- Keeps rotating parts apart on the 20 mm joint shafts of a leg exoskeleton; the journal measures 20.01 mm.
- Two places on each shaft, both with a 5 mm gap: between a 6204 bearing and a pulley hub of 26 mm outside diameter, and between a 6004 bearing and an aluminium hub with a 21 mm bore.
- It may touch only the bearings' inner rings, which reach to about 27 mm diameter on the smaller bearing.
- An M5 screw in the shaft's end clamps the whole row; take 5 kN.
- It turns with the shaft, indoors, and 40 are needed a year.

Both gaps are 5 mm, so one ring serves all four places. The bore is 20.1 mm and slides over the journal by hand.

The outside is the real choice. At 26 mm it matches the pulley's hub and stays inside the smaller bearing's inner ring, so it can't rub on the shield. On the other hub it still bears on the band between 21 and 26 mm: 5,000 N / 185 mm² = 27 MPa, which aluminium carries easily.

I turn it from 303 bar, part it off and face it to length. The two faces matter most, because any error in their parallelism would tilt the bearing rings when the screw is tightened.

The model, in build123d:

```python
"""Spacer ring."""

from build123d import *

RING_L = 5
HIP_ROPE = 3
HIP_PULLEY = dict(d=150, floor=145, rim=132, width=30, web=(22, 30), blend=0, hub=44, ends=(-10, 60), bore=25, key=8, grooves=(8.5, 16.5), groove=4, holes=(90, 26, (-72, 0, 72)), set_screw=None)
HIP_PULLEY |= dict(rope=HIP_ROPE, notch=250, cuts=[(0, 19)], levels=HIP_PULLEY["grooves"], horn=9, chord=29, lug=49, screw=(5, 40))
HIP_PULLEY_X = -77


def disc(d):
    with BuildSketch() as sketch:
        Circle(d / 2)
    return sketch.sketch


def plate(outline, thickness, holes=(), cutouts=()):
    """A flat piece: its outline, round holes as (diameter, points), and other cut-outs."""
    with BuildPart() as part:
        with BuildSketch():
            add(outline)
            for d, points in holes:
                with Locations(*points):
                    Circle(d / 2, mode=Mode.SUBTRACT)
            for cutout in cutouts:
                add(cutout, mode=Mode.SUBTRACT)
        extrude(amount=thickness, dir=(0, 0, 1))
    return part.part


def sleeve(d_in, d_out, length):
    return plate(disc(d_out), length, [(d_in, [(0, 0)])])


SLEEVES = {"spacer_ring": (20.1, 26, RING_L), "hip_sleeve": (25.1, 31, -HIP_PULLEY_X - HIP_PULLEY["ends"][1])}  # bore, outside, length

result = sleeve(*SLEEVES['spacer_ring'])
```
